- Shows the light of a small lamp at the outside of a motor's rear cover. Two per motor, one for run and one for fault: 2,000 a year.
- Cover: aluminium, 2 thick. The hole is 2.5 across, with a recess 3.7 across and 0.7 deep in the outer face.
- Datum: the cover's outer face. The lamps' board lies 4.9 behind it; keep the last 1 mm above the board free for the lamps.
- The two holes are only 4.5 apart, and one lamp must not light the other's window.
- It goes in from outside, must not stand out, and has to stay in when touched.
- Indoor air, no load.

The lamp sits well behind the cover, and its neighbour is 4.5 mm away. A flat pane would show both. This is a light pipe instead, moulded in smoked polycarbonate, which is clear enough for the lamp and hides the board when it is off.

The head is 3.5 across and 0.7 thick. It fills the recess flush and leaves 0.1 all round for adhesive. The stem is 2.35 across, for the 2.5 hole, and 2.9 long. It ends 3.6 behind the outer face, 1.3 above the board, so it collects light close to its own lamp without touching it.

A 0.3 chamfer on the stem's end leads it into the hole. The head's shoulder stops it from being pushed through.

The part in CadQuery (millimetres):

```python
"""Window. z = 0 is the head's shoulder, 0.7 behind the cover's outer face; z points outwards."""

import cadquery as cq

EDGE = 0.3  # chamfer on edges and lead-ins
WINDOW_D = 3.5
WINDOW_HEAD = 0.7
PIPE_D = 2.35
PIPE_L = 2.9

window = (
    cq.Workplane("XY")
    .circle(PIPE_D / 2)
    .extrude(-PIPE_L)
    .faces("<Z")
    .edges()
    .chamfer(EDGE)
    .union(cq.Workplane("XY").circle(WINDOW_D / 2).extrude(WINDOW_HEAD))
)

result = window
```
